Emergency stop buttons stand out from both sides of a forklift mast, where people on foot can hit them. Each needs a housing between mast and button.

- Mast side: a flat 8 mm plate. Between its windows it is free for 310 mm of height and 270 mm of width.
- A hydraulic ram beside it stands out 93 mm from the plate. The button's base should be at least 50 mm further out.
- The outer end is closed by a welded lid, which holds the button. Its contact block is 38 x 29 mm and reaches 47 mm inward.
- A 5 mm cable rises from below, 25 mm out from the mast and 40 mm to the right of the button's axis, seen from outside. It needs a rubber grommet for a 14 mm hole in a 4 mm wall.
- Load: a person leans on the end with 1,000 N.
- 240 a year, for indoor use.

A length of rectangular tube is already a housing with four closed sides, so I saw it from 150 x 100 x 4 mm section and drill one hole. Nothing has to be bent, and both ends are square for welding to the mast and the lid.

It is 165 mm long. That puts its outer end 72 mm beyond the ram, so a hand reaches the button freely. The inside, 142 x 92 mm, leaves room round the contact block to bend the cable.

A person leaning on the end gives 1,000 x 165 N mm, or under 3 MPa in the tube. Strength doesn't decide the wall; 4 mm suits the grommet and the weld.

The cable hole is in the underside, so dust doesn't fall in. It lies where the cable comes up, 25 mm from the mast end.

The model, in CadQuery:

```python
"""Stop box. Its origin is on the button's axis at the mast end; Z runs outward from the mast and Y up."""

import cadquery as cq

STOP_BOX = (150, 100)
STOP_BOX_L = 165
STOP_BOX_WALL = 4
STOP_BOX_WAY = (40, 25)


def rounded_bar(wide, high, radius):
    return cq.Workplane("XY").rect(wide, high).extrude(STOP_BOX_L).edges("|Z").fillet(radius)


def box_section(wide, high, wall):
    return rounded_bar(wide, high, 2 * wall).cut(rounded_bar(wide - 2 * wall, high - 2 * wall, wall))


BOX_WAY = (STOP_BOX_WAY[0], -STOP_BOX[1] / 2, STOP_BOX_WAY[1])

cable_way = cq.Workplane("XZ", origin=BOX_WAY).workplane(offset=-5).circle(14 / 2).extrude(6)

result = box_section(*STOP_BOX, STOP_BOX_WALL).cut(cable_way)
```
